The underside of a robot's elbow has a service opening, 52 mm along the arm and 46 mm across, under a belt drive. Please design its lid, 1,500 a year.

Take the centre of the opening as datum. Round it lies a flat seat in a recess 65 mm along the arm and 73 mm across, with 6.5 mm corners. The recess is 3 mm deep on the centreline and about 2 mm at the two sides, since the casting's underside is slightly crowned. Four M3 threads stand at ±26 mm along and ±30 mm across. The elbow folds close to the upper arm, so nothing may stand more than 1 mm proud, screws included. There are motor wires behind the lid, so it must be flame retardant to V-0. It carries no load, and comes off for service.

With no load and a shallow recess, this is a plain plate. It is moulded in ABS V0, which gives the flame rating and needs no paint.

It measures 64 x 72 mm with 6 mm corners, which leaves 0.5 mm all round in the recess. The thickness is 2.5 mm: half a millimetre below the casting on the centreline, and less than half a millimetre proud at the sides.

Cap heads would stand out, so the four 3.4 mm holes are countersunk for M3 screws. The 6.72 mm cone narrows to the hole's size after 1.7 mm, and leaves 0.8 mm of straight hole beneath. The cone's edge stays 2.6 mm from the nearest side of the plate.

The edges have 2° of draft, so the plate leaves a simple two-plate mould.

The part in build123d (millimetres):

```python
"""Elbow bottom cover, drawn upside down: x runs along the arm, z = 0 is the face on the seat, and z points out of the elbow."""

from math import acos, degrees
from build123d import *

COVER_WALL = 2.5
WELL_DRAFT = 2
CLEARANCE = {3: 3.4, 4: 4.5, 5: 5.5, 6: 6.6, 8: 9, 10: 11}
SUNK_HEAD = 6.72  # ISO 10642 M3
KEEL_COVER = (64, 72, 6)
KEEL_HOLES = (52, 60)
Z = Vector(0, 0, 1)
CUT = Mode.SUBTRACT
SIDES = (-1, 1)


def grid(wide, high, x=0, y=0):
    return [(x + i * wide / 2, y + j * high / 2) for i in SIDES for j in SIDES]


def on(plane, points, height=0):
    """Points of a plane, in space."""
    return [plane.from_local_coords((p[0], p[1], height)) for p in points]


def wrap(circles, inset=0):
    """Tangent lines and arcs, anticlockwise round circles (x, y, r); a negative radius is a hollow."""
    rounds = [(Vector(x, y), r - inset) for x, y, r in circles]
    spans = []
    for (a, ra), (b, rb) in zip(rounds, rounds[1:] + rounds[:1]):
        out = (b - a).normalized().rotate(Axis.Z, -degrees(acos((ra - rb) / (b - a).length)))
        spans.append((a + out * ra, b + out * rb))
    with BuildSketch() as sketch:
        with BuildLine():
            for (start, end), (following, _) in zip(spans, spans[1:] + spans[:1]):
                Line(start, end)
                if (following - end).length > 1e-6:
                    TangentArc(end, following, tangent=end - start)
        make_face()
    return sketch.sketch


def outline(corners, inset=0):
    """A polygon with rounded corners (x, y, r), anticlockwise."""
    points, circles = [Vector(x, y) for x, y, _ in corners], []
    for k, (_, _, r) in enumerate(corners):
        before = Z.cross((points[k] - points[k - 1]).normalized())
        after = Z.cross((points[(k + 1) % len(points)] - points[k]).normalized())
        hand = 1 if before.cross(after).Z > 0 else -1
        radius = hand * max(r - hand * inset, 1) if r else 0
        centre = points[k] + (before + after) * ((inset + radius) / (1 + before.dot(after)))
        circles.append((centre.X, centre.Y, radius))
    return wrap(circles)


def discs(d, points=((0, 0),)):
    with BuildSketch() as sketch:
        with Locations(*[p[:2] for p in points]):
            Circle(d / 2)
    return sketch.sketch


def oblong(x, y, wide, high, r=0):
    return outline([(x + i * wide / 2, y + j * high / 2, r) for i, j in ((-1, -1), (1, -1), (1, 1), (-1, 1))])


def prism(sketch, plane, start, end, draft=0, mode=Mode.ADD):
    """Extrudes a sketch along a plane's normal; with draft it narrows toward the end."""
    solid = extrude(sketch, abs(end - start), dir=Z, taper=draft, mode=Mode.PRIVATE)
    add(plane.offset(start) * (solid if end > start else solid.mirror(Plane.XY)), mode=mode)


KEEL_SCREWS = grid(*KEEL_HOLES)

with BuildPart() as cover:
    prism(oblong(0, 0, *KEEL_COVER), Plane.XY, 0, COVER_WALL, WELL_DRAFT)
    prism(discs(CLEARANCE[3], KEEL_SCREWS), Plane.XY, 0, COVER_WALL, mode=CUT)
    with Locations(*on(Plane.XY, KEEL_SCREWS, COVER_WALL)):
        Cone(0, SUNK_HEAD / 2, SUNK_HEAD / 2, align=(Align.CENTER, Align.CENTER, Align.MAX), mode=CUT)

result = cover.part
```
